- Sets where a rotor stands between its two tapered roller bearings, one of these at each end.
- Distances are from the rotor's mid-plane. Its shoulder is at 17 mm, with a flat face up to 38.2 mm diameter. The bearing's inner ring should start at 18.5 mm.
- The journal between them is 35 mm; the inner ring is 41.4 mm outside. Round the shim, the bearing's cage may stand out by up to 2.5 mm toward the rotor.
- Bearings differ in width from piece to piece. The rotor's vane has only 0.08 mm of room at each end and must be centred within 0.02 mm. Together with thinner shims behind the outer rings, these shims also give the bearings 0.02 mm of preload.
- At the output end, a bolt clamps ring and shoulder together with 34 kN.
- It stands outside the oil seals, where a little hydraulic oil may seep through.
- 24 a year, each matched to its own bearing.

No fixed thickness can centre the vane within 0.02 mm when the bearings vary, so this ring is made to be ground. The fitter measures each bearing and grinds a slightly thicker blank to suit; 1.5 mm is the nominal size.

The blank is cut by laser from 301 spring steel strip. It has to be hard: 34 kN on the shoulder's flat, between 35.3 and 38.2 mm diameter, is about 200 MPa, and a shim that yielded would lose the setting.

The bore is 35.3 mm, so it drops over the journal without locating on it. The outside is 39 mm. A shim of 41.2 mm, just inside the bearing's ring, would be too wide: it faces the small end of the rollers, where bearing tables allow a 32907 a shoulder of only about 40 mm, and it might rub on the cage. At 39 mm it still covers the shoulder's whole flat, which alone carries the 34 kN, so a wider shim wouldn't lower the pressure. Both faces are plain and flat, which is all that a surface grinder needs.

CAD program (FreeCAD, mm):

```python
"""Large cone shim. z = 0 is the face on the rotor's shoulder, 17 mm from the rotor's mid-plane; +z points to the bearing."""

import FreeCAD as App
import Part
from FreeCAD import Vector

CONE_SHIM = 1.5                                           # ground to each bearing as measured: they centre the vane within 0.02 and give 0.02 of preload

land = 19.5
journal = 35


def make_ring(bore, outside, height):
    return Part.makeCylinder(outside / 2, height).cut(Part.makeCylinder(bore / 2, height))


result = make_ring(journal + 0.3, 2 * land, CONE_SHIM)   # as wide as the rotor's land, which keeps it off the bearing's cage
Part.show(result)
```
